A 9 mm carbon mast carries a 40 g satellite receiver head 106 mm above the top plate of a small quadcopter, and this part stands it upright there against 3 g in any direction. From the mast's axis at the plate's surface, with x pointing away from the aircraft's centre, two M3 screws lie at (-3, ±14) mm, which also draw the plate down on the arm's outer clamp beneath it, with about 150 N each; the battery's end is a vertical plane 6.2 mm from the axis, facing it from the direction 135° clockwise of x, and the battery covers the screw at y = -14 from 6.7 mm above the plate upward. The receiver's lead comes down inside the mast with a 5 x 2.8 mm plug and must leave toward the centre; 40 a year.

The mast's load is small: 1.2 N at 106 mm, or 0.13 N m. The screws press harder: tightened to 0.2 N m, each pulls about 330 N, or 23 MPa under a 5.5 mm head, half of PA12's yield stress of about 45 MPa. The clamp needs 150 N of that, so half of the pull can be lost to creep. The difficulty is the battery beside it.

A 3.5 mm base spans both screws, and a cone rises from it to a socket 15.5 mm above the plate. The socket's bore is 9.3 mm and holds 9.5 mm of the mast, with 0.3 mm on the diameter for glue. Toward the battery the cone is cut flat at 5.9 mm from the axis, which clears the pack and still leaves a 1.25 mm wall. The flat starts 6.5 mm up, so the material below it passes under the pack.

The covered screw is countersunk flush, and the other has a plain hole. The mast stops 6 mm above the plate, over a 6.5 mm wide channel through which the plug leaves.

PA12 printed from powder gives this one-sided shape without a tool. It is built with the socket upright, so that the bore comes out round.

CAD program (FreeCAD, mm):

```python
"""Mast foot. Origin under the mast; it shares the two screws of the outer clamp, and -x points to the centre."""

import FreeCAD as App
import Part
from FreeCAD import Vector

HOLE = {2: 2.4, 2.5: 2.9, 3: 3.4, 4: 4.5}  # clearance holes by thread
PLAY = 0.3  # on a diameter, in printed seats and glue gaps
LEAD_IN = 0.4
CORNERS = (45, 135, 225, 315)  # the arms' directions from the aircraft's centre, in degrees
POST_Y = 14
CLAMP_RS = (47.5, 83.5)
MAST_CORNER = CORNERS[1]
MAST_R = 86.5
MAST_D = 9
MAST_FOOT_H, MAST_FOOT_T, MAST_LOBE_D, MAST_SOCKET_D, MAST_CONE_W = 15.5, 3.5, 14, 12.5, 21
MAST_SEAT = 6
MAST_FLAT = 5.9
MAST_WAY_W = 6.5  # passes the receiver's JST SH plug, 5 x 2.8


def seat(shape, z, d, depth):
    """Sinks a round seat with a lead-in into the upward face at height z."""
    shape = shape.cut(Part.makeCylinder(d / 2, depth, Vector(0, 0, z - depth)))
    return shape.cut(Part.makeCone(d / 2, d / 2 + LEAD_IN, LEAD_IN, Vector(0, 0, z - LEAD_IN)))


def slot(a, b, d, height):
    """An upright slot of width d, with its end centres at a and b."""
    along = (b - a).normalize() * (d / 2)
    side = Vector(-along.y, along.x, 0)
    wire = Part.Wire([
        Part.Arc(b - side, b + along, b + side).toShape(),
        Part.LineSegment(b + side, a + side).toShape(),
        Part.Arc(a + side, a - along, a - side).toShape(),
        Part.LineSegment(a - side, b - side).toShape(),
    ])
    return Part.Face(wire).extrude(Vector(0, 0, height))


def ellipse(rx, ry, z):
    """The wire of an ellipse at height z, longer along y."""
    return Part.Wire([Part.Ellipse(Vector(0, ry, z), Vector(-rx, 0, z), Vector(0, 0, z)).toShape()])


bolt_x = CLAMP_RS[1] - MAST_R
foot = slot(Vector(bolt_x, -POST_Y, 0), Vector(bolt_x, POST_Y, 0), MAST_LOBE_D, MAST_FOOT_T)
base = Part.Face(ellipse(MAST_SOCKET_D / 2 + 0.6, MAST_CONE_W / 2 + 0.6, 0))
foot = foot.fuse(base.extrude(Vector(0, 0, MAST_FOOT_T))).removeSplitter()
socket = Part.makeLoft([
    ellipse(MAST_SOCKET_D / 2 + 0.2, MAST_CONE_W / 2, MAST_FOOT_T),
    Part.Wire([Part.makeCircle(MAST_SOCKET_D / 2, Vector(0, 0, MAST_FOOT_H))]),
], True)
foot = foot.fuse(socket).removeSplitter()

# a flat beside the battery
flat = Part.makeBox(MAST_CONE_W, 2 * MAST_CONE_W, MAST_FOOT_H, Vector(MAST_FLAT, -MAST_CONE_W, MAST_FOOT_T + 3))
foot = foot.cut(flat.rotated(Vector(0, 0, 0), Vector(0, 0, 1), -MAST_CORNER))
foot = seat(foot, MAST_FOOT_H, MAST_D + PLAY, MAST_FOOT_H - MAST_SEAT)

# the lead's way out
foot = foot.cut(slot(Vector(-MAST_LOBE_D, 0, 0), Vector(0, 0, 0), MAST_WAY_W, MAST_SEAT))

for y in (POST_Y, -POST_Y):
    foot = foot.cut(Part.makeCylinder(HOLE[3] / 2, MAST_FOOT_T, Vector(bolt_x, y, 0)))
# this screw lies flush, under the battery
sink_r = 1.12 * 3
foot = foot.cut(Part.makeCone(0, sink_r, sink_r, Vector(bolt_x, -POST_Y, MAST_FOOT_T - sink_r)))

result = foot
Part.show(result)
```
